All the torque of a conveyor drum motor leaves its gearbox through this ring. It turns with the drum at about 31 rpm, in oil, inside a shell bored 107.6 mm.

Measure from the notch floors in the drum's end housing. That housing has twelve notches 8 mm deep, 4.3 mm wide at the floor, in a skirt 101.8 mm across inside and 106 mm outside. From 16 to 24 mm the next ring's skirt reaches over this one. It is 101.2 mm across inside, with twelve notches 3.3 mm wide at their floors, which lie at 24 mm. All notches widen by 1° a side toward their mouths.

Six planets mesh with the ring from 0 to 24 mm, 34.85 mm from the axis. They have 13 teeth of module 1.5 and 20°, shifted by 0.25, and get thinner with distance by 0.6° a side.

In a jam the planets bring 33 Nm and the next ring 17 Nm. Fitted the wrong way round, the ring would bind, so rule that out. 20,000 a year.

The six planets share 33 Nm, so each mesh takes 33 / (0.045 x 6) = 122 N. Over a 24 mm face that is 122 / (24 x 1.5) x a form factor of about 3 = 10 MPa, if they share evenly. Glass-filled nylon can work at that level, and moulding needs no gear cutting.

The ring has 60 teeth. Their spaces narrow by 0.6° a side, to match the planets, which also frees the core.

Outside, twelve keys run along each half. The mould parts round the middle, so keys and wall taper toward both ends. The keys toward the housing are 4 mm wide at the end, the others 3 mm. The wide ones can't enter the next ring's 3.3 mm notches, so the stack won't close over a reversed ring.

The full 50 Nm leaves through the wide keys: 50 / (12 x 0.052) = 80 N each, or 5 MPa on about 16 mm². The keys reach 107 mm across, which centres the ring in the shell and leaves it room to grow.

The model, in build123d:

```python
"""Last ring gear. Its wider keys fit the end housing only, so it can't be fitted the wrong way round."""

from math import acos, cos, degrees, pi, radians, sin, tan
from build123d import *

RIB_T = 3
MODULE, PRESSURE, BACKLASH, TOOTH_DRAFT = 1.5, 20, 0.2, 0.6
RING_Z = 60
LAST_W = 24
RING_D = 100.5
KEY_D = 107.2
KEYS = 12
DRIVE_KEY = 4
DRAFT = tan(radians(1))


def polar(radius, angle):
    return radius * cos(radians(angle)), radius * sin(radians(angle))


def revolved(*corners):
    """A solid about z, from its section's corners: (r, z), or (r, z, fillet radius)."""
    with BuildPart() as solid:
        with BuildSketch(Plane.XZ) as section:
            Polygon(*[c[:2] for c in corners], align=None)
            for r, z, size in [c for c in corners if len(c) == 3]:
                fillet(section.vertices().sort_by_distance((r, z, 0))[0], size)
        revolve(axis=Axis.Z)
    return solid.part


def ribs(count, inner, outer, foot, top, width=RIB_T, start=0, draft=1):
    """Radial bars with draft, which narrow from their foot to that width at the top."""
    with BuildPart() as bars:
        with BuildSketch(Plane.XY.offset(foot)):
            with PolarLocations((inner + outer) / 2, count, start):
                Rectangle(outer - inner, width + 2 * abs(top - foot) * tan(radians(draft)))
        extrude(amount=top - foot, taper=draft)
    return bars.part


def gear(teeth, shift=0, ring=False, grow=0):
    """Involute teeth with round roots, the first on +x, grown all round by grow. With ring, the room inside a ring gear."""
    angle, pitch_r = radians(PRESSURE), MODULE * teeth / 2
    base = pitch_r * cos(angle)
    thick = MODULE * (pi / 2 + 2 * shift * tan(angle)) + (BACKLASH if ring else -BACKLASH) / 2 + 2 * grow / cos(angle)
    if ring:
        root = low = pitch_r - 0.8 * MODULE + grow
        high, tip = pitch_r + 1.1 * MODULE + grow, pitch_r + 1.25 * MODULE + grow
    else:
        root, tip = pitch_r + (shift - 1.25) * MODULE + grow, pitch_r + (shift + 1) * MODULE + grow
        low, high = max(base, root + 0.3 * MODULE), tip

    def flank(r, middle, side):
        roll = acos(base / r)
        return polar(r, middle + side * degrees(thick / 2 / pitch_r + tan(angle) - angle - tan(roll) + roll))

    step, mid = 360 / teeth, (2 * low + high) / 3
    with BuildSketch() as outline:
        with BuildLine():
            for a in [k * step for k in range(teeth)]:
                ThreePointArc(*[flank(r, a, -1) for r in (low, mid, high)])
                ThreePointArc(flank(high, a, -1), polar(tip, a), flank(high, a, 1))
                ThreePointArc(*[flank(r, a, 1) for r in (high, mid, low)])
                ThreePointArc(flank(low, a, 1), polar(root, a + step / 2), flank(low, a + step, -1))
        make_face()
    return outline.sketch


def drafted_gear(wide_end, narrow_end, *size, **kind):
    """The long teeth of the second and last stage: sun, planets and ring have matching draft, so they bear along the whole face."""
    grow = abs(wide_end - narrow_end) / 2 * tan(radians(TOOTH_DRAFT))
    with BuildPart() as teeth:
        for z, side in ((wide_end, 1), (narrow_end, -1)):
            with BuildSketch(Plane.XY.offset(z)):
                add(gear(*size, **kind, grow=side * grow))
        loft(ruled=True)
    return teeth.part


def keyed_wall(foot, top, key=RIB_T):
    """The outside of a ring gear. Its keys drive it and centre it in the shell's bore, and let it grow with heat."""
    with BuildPart() as wall:
        add(revolved((0, foot), (RING_D / 2 + abs(top - foot) * DRAFT, foot), (RING_D / 2, top), (0, top)))
        add(ribs(KEYS, RING_D / 2 - 2, KEY_D / 2 - 0.1, foot, top, key))
    return wall.part


with BuildPart() as ring:
    add(keyed_wall(LAST_W / 2, 0, DRIVE_KEY))
    add(keyed_wall(LAST_W / 2, LAST_W))
    add(drafted_gear(0, LAST_W, RING_Z, ring=True).rotate(Axis.Z, 180 / RING_Z), mode=Mode.SUBTRACT)

result = ring.part
```
